Keep oil and water jets (IP65) out of the pivot of a limit switch while its stem tilts up to 24° to any side. The stem turns about a point 4.7 above the joint face; all heights are from that face.

The head below has a square flange, 19 wide, with its top at 2.5. Two M2 countersunk screws lie flush in that top, 9.1 from the axis. On it stands a barrel 14 across up to 5.2, with a groove 0.6 deep from 3.0 to 4.5. Above that the head narrows to 10.6 at its end, height 9.1. The stem's neck is 4.6 across up to 12.5; beyond it a step leads down to a shank 3.7 across. The rod, a coil spring 5.8 across, is pressed onto this shank after the cap is on.

The piece must add little to the 0.9 N that trips the switch at the rod's tip, 92 from the pivot. It is replaced by hand if torn. -15 to 70 °C, 200,000 a year.

A seal that slid on the neck would wear and drag, so this one grips both ends and flexes between them. At the neck the grip swings about 7 x sin 24° = 2.8 mm sideways. A flat membrane would have to stretch that far. One fold, dipping to about the height of the head's end, rolls out and gives part of it: from the outer corner to the cuff the wall is 6.6 mm long over a straight 5.7 mm, so about 1 mm. The other 2 mm or so must come from the side wall leaning in and from stretch.

The wall is 0.8 mm thick, in soft nitrile of 40 Shore A, to keep its share of the trip force small. How small must be tested.

The thick foot follows the barrel and its groove 0.25 mm undersize all round, so the bead stays seated under stretch. The cuff is 1.5 mm long with a 4.1 mm bore on the 4.6 mm neck. At 18.4 mm across, the cap stands wholly on the flange, partly over its two flush screws.

It is pressed along its axis and stripped off the core over its own bead, which the soft rubber allows. A replacement goes on over the rod: its cuff stretches from 4.1 to 5.8 mm, or 41%, which the rubber allows too.

CAD program (CadQuery, mm):

```python
"""Head cap. Its bead sits in the head's groove and its cuff on the stem's neck; the thin fold between them follows the rod."""

from math import atan2, copysign, radians, tan
import cadquery as cq

DRAFT = 1
FLANGE_T = 2.5
BARREL_D = 14
BARREL_L = 5.2
BEAD_Z, BEAD_DEPTH, BEAD_FLANK = (3, 4.5), 0.6, 0.2  # the groove that holds the cap
PIVOT = 4.7  # the point about which the stem turns, from the joint face
NECK_D = 4.6
NECK_L = 7.8
CAP_D, CAP_L, CAP_R = 18.4, 11, 0.6
CAP_T, CAP_GRIP = 0.8, 0.25  # NBR of 40 Shore A, stretched over barrel and neck
CAP_FOLD = [(7.3, CAP_L - CAP_T / 2), (6.3, 9.4), (4.5, CAP_L + CAP_T / 2)]  # radius and height of the fold that lets the stem tilt
CUFF_D, CUFF_Z = 6.4, (CAP_L, PIVOT + NECK_L)


def barrel(less=0):
    """The barrel's outline from the flange up, with its groove."""
    (low, high), radius = BEAD_Z, lambda z: BARREL_D / 2 - less - (z - FLANGE_T) * tan(radians(DRAFT))
    root = BARREL_D / 2 - less - BEAD_DEPTH
    return [(radius(FLANGE_T), FLANGE_T), (radius(low), low), (root, low + BEAD_FLANK), (root, high - BEAD_FLANK), (radius(high), high), (radius(BARREL_L), BARREL_L)]


def band(line, width, radius):
    """The closed outline of a band whose middle line has rounded corners."""
    outline = None
    for points in (line, line[::-1]):  # up one side and back down the other
        points = [cq.Vector(x, z, 0) for x, z in points]
        ways = [(b - a).normalized() for a, b in zip(points, points[1:])]
        sides = [cq.Vector(way.y, -way.x, 0) for way in ways]
        start = points[0] + sides[0] * (width / 2)
        if outline is None:
            outline = cq.Workplane("XZ").moveTo(start.x, start.y)
        else:
            outline = outline.lineTo(start.x, start.y)
        for corner, u, v, side_u, side_v in zip(points[1:-1], ways, ways[1:], sides, sides[1:]):
            turn = atan2(u.x * v.y - u.y * v.x, u.dot(v))
            bend = copysign(radius, turn)
            centre = corner - u * (bend * tan(turn / 2)) - side_u * bend
            a, b, c = (centre + side * (bend + width / 2) for side in (side_u, (side_u + side_v).normalized(), side_v))
            outline = outline.lineTo(a.x, a.y).threePointArc((b.x, b.y), (c.x, c.y))
        end = points[-1] + sides[-1] * (width / 2)
        outline = outline.lineTo(end.x, end.y)
    return outline.close()


wall = (CAP_D - CAP_T) / 2
fold = band(
    [(wall, BARREL_L), (wall, CAP_L - CAP_T / 2), *CAP_FOLD, (NECK_D / 2, CAP_FOLD[-1][1])], CAP_T, CAP_R
).revolve(360, (0, 0), (0, 1))
bead = (
    cq.Workplane("XZ")
    .polyline([(CAP_D / 2, FLANGE_T), (CAP_D / 2, BARREL_L), *barrel(CAP_GRIP)[::-1]])
    .close()
    .revolve(360, (0, 0), (0, 1))
)
cuff = (
    cq.Workplane("XY", origin=(0, 0, CUFF_Z[0]))
    .circle(CUFF_D / 2)
    .circle(NECK_D / 2 - CAP_GRIP)
    .extrude(CUFF_Z[1] - CUFF_Z[0])
)

result = bead.union(fold).union(cuff)
```
